Top plate of a hand-moved platform around an inverted microscope. It carries the specimen in the middle and manipulators on both sides. Datum: optical axis, top face.

- Four supports, centred at x = ±250, y = 75 and -100, each with M6 threads at ±25 mm both ways. Screws may enter them by 8 mm at most. Nothing may stand above the deck there.
- The plate moves 14 mm each way. The microscope's pillar and tube, 190 mm wide, rise from y = ±125 outward. The objective is 50 mm across.
- Specimen adapter: 110 mm disc with a 3 mm rim, dropped in from above and clamped, flush with the top.
- Manipulators: M6 on a 25 mm grid, 150 x 350 mm of room each side.
- 445 N of load; sag at the middle 1 mm at most. Mass under 8 kg.
- Saline, water, ethanol.
- 100 a year.

Pillar and tube make the plate an H: 600 x 400 mm, with bays 242 mm wide and a 197 mm neck. At full travel the neck reaches y = ±112.5. Each wing measures 179 x 400 mm.

Sag sets the thickness. With the load at mid-span and the whole neck taken as narrow as the 93 mm beside the opening, 12.7 mm gives 0.95 mm over the 500 mm between supports; 10 mm would give 1.9 mm. The plate weighs about 6 kg; in steel it would weigh 17.

The opening is 104 mm and leaves 64 mm for the objective at the extremes. A ledge 110.2 mm wide and 3 mm deep seats the adapter. Three M4 threads around it, in seats sunk 1 mm, take the clamps.

Support screws sit in counterbores 8.2 mm deep, so an M6 x 12 enters by 7.5 mm.

It is milled from ground 6061 plate, which keeps its flat faces, with 12 mm corner radii for a stout cutter. The grid is tapped through, and the plate is anodised.

CAD program (build123d, mm):

```python
"""Deck."""

import math
from build123d import *

GRID = 25
M3 = 3
M4 = 4
M6 = 6
CLEAR = {M3: 3.4, M4: 4.3, M6: 6.6}
CBORE = {M3: 6, M6: 11.1}
DECK_L, DECK_W, DECK_T, DECK_R, DECK_EDGE = 600, 400, 12.7, 12, 0.5
BAY_L, NECK_W = 242, 197
OPENING_D, LEDGE_D, LEDGE_DEEP = 104, 110.2, 3  # seat of a 110 mm chamber adapter
OPENING_EDGE = 3  # chamfer underneath, which clears the objectives
RIM_R = 59
CLEAT_SEAT_D, CLEAT_SEAT_DEEP = 13.5, 1  # sunk, so that it clamps any rim over 2 thick
DECK_CBORE_DEEP = 8.2
TIE_X, TIE_Y, TIE_D = 175, 125, 8
SPOT_D, SPOT_DEEP = 12, 0.5  # a spot face over each support
TOWERS = [(x, y) for x in (-250, 250) for y in (75, -100)]
SIGNS = (-1, 1)
CORNERS = [(a * GRID, b * GRID) for a, b in ((-1, -1), (1, -1), (1, 1), (-1, 1))]
DECK_SCREWS = [(x + a, y + b) for x, y in TOWERS for a, b in CORNERS]
SPOTS = [(x, y + GRID) for x, y in TOWERS]
TIES = [(a * TIE_X, b * TIE_Y) for a in SIGNS for b in SIGNS]
RIM_ANGLES = 30, 150, 270
RIM_SCREWS = [(RIM_R * math.cos(math.radians(a)), RIM_R * math.sin(math.radians(a))) for a in RIM_ANGLES]
DECK_GRID = [(x, y) for y in [(j + 0.5) * GRID - DECK_W / 2 for j in range(DECK_W // GRID)]
             for x in [(i + 0.5) * GRID - DECK_L / 2 for i in range(DECK_L // GRID)]
             if (abs(x) > BAY_L / 2 or abs(y) < NECK_W / 2) and math.hypot(x, y) > LEDGE_D / 2 + M6]
HIGH = (Align.CENTER, Align.CENTER, Align.MAX)


def bore(d, deep):
    """A hole that goes in from each of the current places."""
    Cylinder(d / 2, deep, align=HIGH, mode=Mode.SUBTRACT)


def deck_outline():
    with BuildSketch() as outline:
        Rectangle(DECK_L, DECK_W)
        with Locations(*[(0, s * DECK_W / 2) for s in SIGNS]):
            Rectangle(BAY_L, DECK_W - NECK_W, mode=Mode.SUBTRACT)
        fillet(outline.vertices(), DECK_R)
    return outline.sketch


with BuildPart() as deck:
    extrude(deck_outline(), amount=-DECK_T)
    CounterBoreHole(OPENING_D / 2, LEDGE_D / 2, LEDGE_DEEP)
    chamfer(deck.edges().group_by(Axis.Z)[-1], DECK_EDGE)
    chamfer(deck.faces().sort_by(Axis.Z)[0].inner_wires().edges(), OPENING_EDGE)
    with Locations(*DECK_SCREWS):
        CounterBoreHole(CLEAR[M6] / 2, CBORE[M6] / 2, DECK_CBORE_DEEP)
    with Locations(*SPOTS):
        bore(SPOT_D, SPOT_DEEP)
    with Locations(*RIM_SCREWS):
        bore(CLEAT_SEAT_D, CLEAT_SEAT_DEEP)
    for points, d in ((RIM_SCREWS, M4), (TIES, TIE_D), (DECK_GRID, M6)):
        with Locations(*points):
            bore(d, DECK_T)

result = deck.part
```
